First link of a robot hand's thumb, between the thumb base and two outer links that curl together.

Datum: base hinge axis; x to the tip, y to the palm side.
- Base: an arm 9.6 mm wide with a 4.5 mm radius hub; 2 mm pin; 0 to 55°.
- Next link: a fork 10.6 mm wide inside, on a 2 mm pin at x 34.5; 0 to 90°.
- Bend cord, 0.8 mm, 66 N: comes from (−7, 10.5) and ends in this link.
- Curl cord, 0.8 mm, 66 N: comes round the back of a 5 mm pulley on the base hinge and must leave on the palm side of the next one.
- Coupling cord, 1 mm, 107 N in each of two strands: loops round this link's far end.
- Return spring, 3.8 mm across, up to 16 N: its far pin is at (31.1, −4.5), 23.8 mm from its pin here.
- Base spring, 3.8 mm across, up to 9 N: its pin on the base is at (−7, −10), 14.5 mm from its pin here.
- Tip force 12 N. 300 a year, indoors.

Two hinges, three cords and two springs share one link 18 mm wide. It is PLA, printed on its back so that layers run along the pulls.

The near end is a fork 10.2 mm wide inside, with cheeks of 3.9 mm that grip the pin. The far end is a tongue 10 mm wide, whose full 3.2 mm hub carries the coupling strands at 107/(3.2 × 1) = 33 MPa.

The curl cord rounds the back of a second pulley at (23.3, 4.6) and rises from there to the palm side. This pulley sits deep inside, so a sloping chute from the fork end lets it roll into its nest before its pin goes in.

The bend cord enters by a bell mouth at y 9.6, which spares it as the joint turns. Its knot lies in a 2.6 mm pocket at the far end, out of the curl cord's way.

The return spring runs in a room 4.2 mm wide under the back. A hump on the back holds the base spring's pin at (7.5, −10.4).

CAD program (FreeCAD, mm):

```python
"""Thumb metacarpal."""

import math

import FreeCAD as App
import Part
from FreeCAD import Vector

PIN_TIGHT, PIN_RUN = 1.97, 2.1  # reamers: pins are pressed into the fork and run in the tongue
THUMB_PIN = 16
SPRING_PIN_SEAT = 1.03  # the thin pins are bonded, since a press fit that held them would split the PLA
SIDE_PLAY = 0.3
LEAD_IN = 0.3
PULLEY_D, PULLEY_W, PULLEY_RING = 5, 2.5, 2.8  # MR52ZZ, and its inner ring
PULLEY_SLOT, NEST_R = PULLEY_W / 2 + SIDE_PLAY, PULLEY_D / 2 + SIDE_PLAY
LAND_D, LAND_H = PULLEY_RING, 0.2  # on each cheek: only the inner ring touches
SPRING_SLOT = 2.1
CORD_WAY = 0.9
FAR = 70  # reach of a cut that runs right through
HUB_R = 3.2
CROWN = 0.5
CORD_SLOT, CORD_DRUM = 0.7, 2.4
COUPLING_SLOT = 0.55
STRAND_IN = 1.4
BIGHT_BACK = 0.9
THUMB_HALF = 9
THUMB_MCP = (34.5, 0)


class METACARPAL:
    half, flat, top, tongue_half = THUMB_HALF, 6, 11.7, 5
    sections = [(-6, -9.8, -4.6), (31.5, -8.3, -2.6)]
    side = [(-5.2, 5.2, 4.6), (-5.2, -5, 4), (-2, -10.2), (27.6, -10.2), (30.1, -2.3), (26.3, 8), (22.1, 12.1), (9.1, 12.1), (4.6, 5.8)]
    tongue = [(25.5, -1.5), (29.5, -1.5), (33.7, -3), (36.8, 2.1), (32.2, 6.2, 2), (25.5, 6.2)]
    pulley, chute, anchor, base_pin, cord_y, knot_x = (23.3, 4.6), 194, (7.3, -5), (7.5, -10.4), 9.6, 21.5


ARM_HALF = 4.8
KNOT_D = 2.6
ALONG = App.Placement(Vector(0, 0, 0), App.Rotation(Vector(1, 1, 1), 120))  # an outline in y and z, with its depth along x


def line(start, end):
    return Part.LineSegment(start, end).toShape()


def arc(start, middle, end):
    return Part.Arc(start, middle, end).toShape()


def outline(points):
    """A face in XY; a point's third number is the radius of its corner."""
    corners = []
    for i, point in enumerate(points):
        corner = Vector(point[0], point[1], 0)
        if len(point) == 2:
            corners.append([corner])
            continue
        radius = point[2]
        before, after = points[i - 1], points[(i + 1) % len(points)]
        a = (Vector(before[0], before[1], 0) - corner).normalize()
        b = (Vector(after[0], after[1], 0) - corner).normalize()
        angle = a.getAngle(b) / 2
        trim = radius / math.tan(angle)
        middle = corner + (a + b).normalize() * (radius / math.sin(angle) - radius)
        corners.append([corner + a * trim, middle, corner + b * trim])
    edges = []
    for i, corner in enumerate(corners):
        edges.append(line(corners[i - 1][-1], corner[0]))
        if len(corner) == 3:
            edges.append(arc(*corner))
    return Part.Face(Part.Wire(edges))


def slab(points, z0, z1):
    """Extrudes an outline from z0 to z1."""
    return outline(points).translated(Vector(0, 0, z0)).extrude(Vector(0, 0, z1 - z0))


def block(x0, x1, y0, y1, z0, z1):
    return Part.makeBox(x1 - x0, y1 - y0, z1 - z0, Vector(x0, y0, z0))


def rod(centre, d, z0=-FAR, z1=FAR):
    return Part.makeCylinder(d / 2, z1 - z0, Vector(centre[0], centre[1], z0))


def turned(points):
    face = outline(points).rotated(Vector(0, 0, 0), Vector(1, 0, 0), 90)
    return face.revolve(Vector(0, 0, 0), Vector(0, 0, 1), 360)


def pin_hole(centre, d, length, reach=4):
    """A reamed hole with a lead-in at each end of this length; the punch that presses a pin in stops on it."""
    end, mouth = length / 2, d / 2 + LEAD_IN
    half = [(d / 2, end - LEAD_IN), (mouth, end), (mouth, end + reach), (0, end + reach)]
    return turned(half + [(r, -z) for r, z in reversed(half)]).translated(Vector(centre[0], centre[1], 0))


def pulley_lands(centre):
    """A low boss on each cheek, on which a pulley's inner ring stops."""
    return [
        Part.makeCone(LAND_D / 2, LAND_D / 2 + 2 * LAND_H, 2 * LAND_H,
                      Vector(centre[0], centre[1], side * (PULLEY_SLOT - LAND_H)), Vector(0, 0, side))
        for side in (1, -1)
    ]


def pulley_nest(centre, angle, reach):
    """A pocket, open along x, whose round end holds a pulley in line with its pin."""
    r, z = NEST_R, -PULLEY_SLOT
    pocket = Part.Face(Part.Wire([
        line(Vector(0, -r, z), Vector(reach, -r, z)),
        arc(Vector(reach, -r, z), Vector(reach + r, 0, z), Vector(reach, r, z)),
        line(Vector(reach, r, z), Vector(0, r, z)),
        arc(Vector(0, r, z), Vector(-r, 0, z), Vector(0, -r, z)),
    ])).extrude(Vector(0, 0, 2 * PULLEY_SLOT))
    at = App.Placement(Vector(centre[0], centre[1], 0), App.Rotation(Vector(0, 0, 1), angle))
    return pocket.transformed(at.toMatrix())


def link_section(link, x, back, crease):
    """A crowned back, two facets out to the crease, and a round belly."""
    half, waist = link.half, link.top - link.half
    radius = 1.5  # between the back and each facet
    crown_r = (link.flat ** 2 + CROWN ** 2) / (2 * CROWN)
    crown_centre = Vector(x, back + crown_r, 0)
    corner = Vector(x, back + CROWN, link.flat)
    facet = (Vector(x, crease, half) - corner).normalize()
    inward = Vector(0, facet.z, -facet.y)
    # The rounding's centre lies this far along the facet
    offset = corner + inward * radius - crown_centre
    b = offset.dot(facet)
    along = -b - math.sqrt(b ** 2 - offset.dot(offset) + (crown_r - radius) ** 2)
    centre = corner + inward * radius + facet * along
    on_facet = corner + facet * along
    on_back = crown_centre + (centre - crown_centre).normalize() * crown_r
    middle = centre + (on_facet + on_back - centre * 2).normalize() * radius

    def below(p):
        return Vector(p.x, p.y, -p.z)

    crease_point, waist_point = Vector(x, crease, half), Vector(x, waist, half)
    return Part.Wire([
        arc(on_back, Vector(x, back, 0), below(on_back)),
        arc(below(on_back), below(middle), below(on_facet)),
        line(below(on_facet), below(crease_point)),
        line(below(crease_point), below(waist_point)),
        arc(below(waist_point), Vector(x, link.top, 0), waist_point),
        line(waist_point, crease_point),
        line(crease_point, on_facet),
        arc(on_facet, middle, on_back),
    ])


def link_blank(link, side):
    blank = Part.makeLoft([link_section(link, *row) for row in link.sections], True, True)
    return blank.common(slab(side, -FAR, FAR))


def hub_groove(zone, centre, radius, z0, z1):
    """A cord groove: clears the zone down to a drum about the centre."""
    return slab(zone, z0, z1).cut(rod(centre, 2 * radius))


def tongue(part, link, centre):
    """The hub that carries the next link, with grooves for the pull cord and both strands of the coupling cord."""
    (x, y), half = centre, link.tongue_half
    strand, rear = half - STRAND_IN, x - HUB_R - 2 * COUPLING_SLOT
    neck, edge = strand - COUPLING_SLOT, strand + COUPLING_SLOT
    # The coupling cord's bight lies round the back of the tongue
    grooves = block(rear, x - CORD_DRUM, y - 4, y + neck - BIGHT_BACK, -edge, edge)
    grooves = grooves.cut(rod((y + neck - BIGHT_BACK, 0), 2 * neck).transformed(ALONG.toMatrix()))
    for z in (-strand, strand):
        grooves = grooves.fuse(block(rear, x + 5, y, y + 8, z - COUPLING_SLOT, z + COUPLING_SLOT)).removeSplitter()
    part = part.fuse(slab(link.tongue, -half, half)).removeSplitter()
    part = part.cut(grooves)
    part = part.fuse(rod(centre, 2 * HUB_R, -half, half)).removeSplitter()
    part = part.cut(hub_groove([(x - 10, y + 0.6), (x + 5, y + 0.6), (x + 5, y + 8.4), (x - 10, y + 8.4)], centre, CORD_DRUM, -CORD_SLOT, CORD_SLOT))
    return part.cut(pin_hole(centre, PIN_RUN, 2 * half))


def spring_pin_hole(part, centre, half):
    part = part.cut(rod(centre, SPRING_PIN_SEAT))
    part = part.cut(rod(centre, 2.8, half, FAR))
    return part.cut(rod(centre, 2.8, -FAR, -half))


def make_thumb_metacarpal():
    link, fork = METACARPAL, ARM_HALF + SIDE_PLAY
    part = link_blank(link, link.side)
    part = part.fuse(slab([(1.5, -8.5), (link.base_pin[0], -12.6, 2.6), (12.6, -8.5)], -4.4, 4.4)).removeSplitter()
    part = tongue(part, link, THUMB_MCP)
    part = part.cut(slab([(-7, -13), (-1.5, -13), (-1.5, -4.9), (4.9, -4.9, 4.6), (4.9, 7), (-7, 7)], -fork, fork))
    # Rooms for the long spring and the base spring
    part = part.cut(slab([(-2, -2.4), (-2, -7.5), (40, -7.5), (40, -1.9), (29.5, -1.9), (26, -2.4)], -SPRING_SLOT, SPRING_SLOT))
    part = part.cut(block(-7, link.base_pin[0] + 2.2, -14, -5, -SPRING_SLOT, SPRING_SLOT))
    # The curl cord's way, and the chute down which its pulley rolls into its nest
    part = part.cut(slab([(2, -3), (24, -3), (27.2, 1), (27.2, 7), (23.3, 6), (2, 0)], -CORD_WAY, CORD_WAY))
    part = part.cut(pulley_nest(link.pulley, link.chute, 22))
    for land in pulley_lands(link.pulley):
        part = part.fuse(land).removeSplitter()
    # The bend cord enters by a bell mouth; its knot lies in a pocket at the far end, out of the curl cord's way
    bell = turned([(0, 5), (2.2, 5), (0.75, 9, 4), (0.75, FAR), (0, FAR)]).translated(Vector(link.cord_y, 0, 0))
    part = part.cut(bell.transformed(ALONG.toMatrix()))
    part = part.cut(rod((link.cord_y, 0), KNOT_D, link.knot_x, FAR).transformed(ALONG.toMatrix()))
    for centre in ((0, 0), link.pulley):
        part = part.cut(pin_hole(centre, PIN_TIGHT, THUMB_PIN))
    part = spring_pin_hole(part, link.anchor, 5)
    part = part.cut(rod(link.base_pin, SPRING_PIN_SEAT))
    return part.removeSplitter()


result = make_thumb_metacarpal()
Part.show(result)
```
